A low painted stool has a square frame under its top, and this is one side of it, between two legs. From a datum at mid-length on the lower outer edge, the leg heads' faces stand at ±143 mm, each with a round-ended mortise 8 mm wide, 44 mm high and 25 mm deep, centred 10 mm in and 34 mm up; the top rests at 68 mm, and the outer face lies flush with the legs. Corner braces bear on the inner face, 20 mm in, and their 4 mm screws enter it at ±96.6 mm, 55.5 mm up, running 20 mm at 45 degrees toward the ends; a moulding's 1.4 mm pins enter the outer face 11 mm deep at 0 and ±125 mm, 5.5 mm up. It must bear 900 N at mid-length and 450 N sideways on a foot, 95 mm below the datum, and fingers may reach under it; the yearly need is 2,400, for indoor use.

Acacia with its grain along the rail suits both loads. A planed strip 20 x 68 mm bends at only 900 x 286 / 4 / (20 x 68² / 6) = 4.2 MPa under the sitter, so the tenons govern.

Each is 7.8 mm thick, 43.8 mm high and 24 mm long, for 0.2 mm of play and 1 mm of end room. Its edges are rounded to fit the mortise, and notches at the shoulder let the router cutter run out. They leave a 34 mm high root. The push on the foot gives 450 x 129 = 58 N m, or 39 MPa if the root took it alone; the timber breaks at about 90, and the square shoulders share the load.

The 2.8 mm slanting pilots are drilled through a jig, and the screw tips stop 5.9 mm short of the painted face. The pin pilots are 1.1 mm across and 10 mm deep, so the pins bite. A 1 mm chamfer eases the inner lower edge for fingers.

CAD program (CadQuery, mm):

```python
"""Rail. Centred, along x; its inner face looks toward +y."""

from math import radians, sqrt, tan
import cadquery as cq

APRON, APRON_H = 386, 68
HEAD = 50  # square leg head, flush with the rails
RAIL_T = 20
MOULD_BACK_H = 11
EASE = 1  # chamfer on the rail's inner lower edge, which fingers lift by
MORTISE_W = 8
MORTISE_H = 44
TENON_L, GLUE_PLAY = 24, 0.2
RELIEF_W, ROOT_H = 7, 34  # the tenon's rounded edges run out into a notch at the shoulder
BLOCK_W, BLOCK_T = 30, 25
BLOCK_BACK = 44  # from the frame's inside corner: it clears the leg head, so that both mitres seat
RAIL_SCREW_L = 40
RAIL_SCREW_X = 54  # from the block's middle
PILOT_D = 2.8
PIN_PITCH = 125
PIN_PILOT_D, PIN_PILOT_DEPTH = 1.1, 10  # pilots pass through the moulding and go this deep into the rail
INSIDE = APRON / 2 - RAIL_T
RAIL_L = APRON - 2 * HEAD  # between the shoulders
TENON_T, TENON_H = MORTISE_W - GLUE_PLAY, MORTISE_H - GLUE_PLAY
BLOCK_FACE = BLOCK_BACK + BLOCK_W
RAIL_PILOT_X, RAIL_PILOT_Z = INSIDE - RAIL_SCREW_X * sqrt(2), (APRON_H - BLOCK_T) / 2
RAIL_SCREW_GRIP = BLOCK_FACE - RAIL_SCREW_X  # its length in the block
RAIL_PILOT_DEPTH = RAIL_SCREW_L - RAIL_SCREW_GRIP
PIN_XS, PIN_Z = (-PIN_PITCH, 0, PIN_PITCH), MOULD_BACK_H / 2
DRILL_POINT = 0.5 / tan(radians(59))  # length of a drill's point for each mm of its diameter


def pilot_hole(d, depth):
    """A drilled blind hole, from z = 0 up; it starts outside the face, which it may meet aslant."""
    return (
        cq.Workplane("XZ")
        .polyline([(0, -d), (d / 2, -d), (d / 2, depth), (0, depth + d * DRILL_POINT)])
        .close()
        .revolve(360, (0, 0, 0), (0, 1, 0))
    )


tenons = cq.Workplane("YZ").slot2D(TENON_H, TENON_T, 90).extrude(RAIL_L / 2 + TENON_L, both=True)
roots = cq.Workplane("XY").box(RAIL_L + RELIEF_W, TENON_T, TENON_H)  # their square roots, which the reliefs cut back
reliefs = (
    cq.Workplane("XZ")
    .rarray(RAIL_L + RELIEF_W, ROOT_H + 2 * RELIEF_W, 2, 2)
    .slot2D(2 * RELIEF_W, RELIEF_W, 90)
    .extrude(TENON_T / 2, both=True)
)

rail = (
    cq.Workplane("XY")
    .box(RAIL_L, RAIL_T, APRON_H)
    .edges("<Z and >Y")
    .chamfer(EASE)
    .union(tenons)
    .union(roots)
    .cut(reliefs)
)

for s in (1, -1):  # for the corner blocks' screws
    rail = rail.cut(
        pilot_hole(PILOT_D, RAIL_PILOT_DEPTH)
        .rotate((0, 0, 0), (1, 0, 0), 90)
        .rotate((0, 0, 0), (0, 0, 1), 45 * s)
        .translate((s * RAIL_PILOT_X, RAIL_T / 2, RAIL_PILOT_Z))
    )

for x in PIN_XS:  # for the moulding's pins
    rail = rail.cut(
        pilot_hole(PIN_PILOT_D, PIN_PILOT_DEPTH)
        .rotate((0, 0, 0), (1, 0, 0), -90)
        .translate((x, -RAIL_T / 2, PIN_Z - APRON_H / 2))
    )

result = rail
```
